Hold a 3 kg battery pack down in a rover's tub, but let it slide out lengthwise without touching any fastener. Two of these pieces cross the pack, so we need four a year.

Datum: the upper face of the tub's floor, and the pack's centre line. The pack is 130 mm wide; its underside is at 24.0 mm and its top at 96.0 mm. A felt pad 20 mm wide, 120 mm long and 3 mm thick goes between piece and pack, squeezed to 2.7 mm.

The floor is flat to 104 mm on each side and has 4.5 mm holes 80 mm out. Once the tub is fitted out, those holes can only be reached from below. Screws under a tray limit the height to 104 mm.

Over bumps the pack may lift with three times its weight, about 45 N on each piece.

The pack must slide, so the strap is a fixed bridge and not a band that is undone. I laser-cut a strip of 1.52 mm 5052 aluminium, 25 mm wide to cover the felt, and bend it to a hat shape.

Inside it is 132 mm wide, 1 mm clear of the pack on each side. The underside of the top is at 98.7 mm: the pack's 96.0 mm plus the squeezed felt. The upper face is then at 100.2 mm, under the tray's screws.

The felt spreads the 45 N over nearly the whole span. Taken as a simple beam, the top sees 45 x 132 / 8 = 740 N·mm on a section modulus of 9.6 mm³, or 77 MPa. That is less than half the yield strength of this sheet.

The feet reach 89.5 mm out. Each has a 5.4 mm hole for a self-clinching M4 nut, since screws can only come from below. The edges are tumbled, because hands pass them at every battery change.

The model, in FreeCAD:

```python
"""Battery strap. x runs along the pack, and z = 0 is the underside of the strap's top: the tub's floor lies 98.7 mm below, at z = -STRAP_H."""

import FreeCAD as App
import Part
from FreeCAD import Vector

THIN = 1.52
BEND_R = 2
CLINCH_D = {4: 5.4, 5: 6.4}  # holes for self-clinching nuts
TUB_Z = 148
LIP_H = 25
FLOOR_Z = TUB_Z + THIN
BATTERY = (260, 130, 72)
BATTERY_Z = TUB_Z + LIP_H + 0.5
RUNNER_H = BATTERY_Z - FLOOR_Z
STRAP_W = 25
STRAP_FOOT = 20
STRAP_SCREW_Y = 80
PAD_FITTED = 2.7
STRAP_H = RUNNER_H + BATTERY[2] + PAD_FITTED
X = Vector(1, 0, 0)


def holes(shape, places, diameter, depth):
    """Plain holes that run against each place's z."""
    for x, y, z in places:
        shape = shape.cut(Part.makeCylinder(diameter / 2, depth, Vector(x, y, z - depth)))
    return shape


def folded(steps, thickness, width):
    """Bent sheet, its section drawn from the middle outward and mirrored: flats (a length) and bends (angle, inside radius)."""
    point, way, lower, upper = Vector(-width / 2, 0, 0), Vector(0, 1, 0), [], []
    start = point
    for step in steps:
        left = X.cross(way)
        if isinstance(step, tuple):
            angle, radius = step
            centre = point + left * (radius + thickness if angle > 0 else -radius)
            half_turn, turn = App.Rotation(X, angle / 2), App.Rotation(X, angle)
            for edges, p in ((lower, point), (upper, point + left * thickness)):
                arm = p - centre
                edges.append(Part.Arc(p, centre + half_turn.multVec(arm), centre + turn.multVec(arm)).toShape())
            point, way = centre + turn.multVec(point - centre), turn.multVec(way)
        else:
            end = point + way * step
            lower.append(Part.LineSegment(point, end).toShape())
            upper.append(Part.LineSegment(point + left * thickness, end + left * thickness).toShape())
            point = end
    outer_end = Part.LineSegment(point, point + X.cross(way) * thickness).toShape()
    middle = Part.LineSegment(start + Vector(0, 0, thickness), start).toShape()
    section = Part.Face(Part.Wire([*lower, outer_end, *reversed(upper), middle]))
    half = section.extrude(Vector(width, 0, 0))
    return half.fuse(half.mirror(Vector(0, 0, 0), Vector(0, 1, 0))).removeSplitter()


def hat(width, height, foot):
    return [width / 2 - BEND_R, (-90, BEND_R), height - 2 * BEND_R - THIN, (90, BEND_R), foot]


STRAP_FOLDS = hat(BATTERY[1] + 2, STRAP_H, STRAP_FOOT)

strap = folded(STRAP_FOLDS, THIN, STRAP_W)
strap = holes(strap, [(0, a * STRAP_SCREW_Y, THIN - STRAP_H) for a in (1, -1)], CLINCH_D[4], THIN)

result = strap
Part.show(result)
```
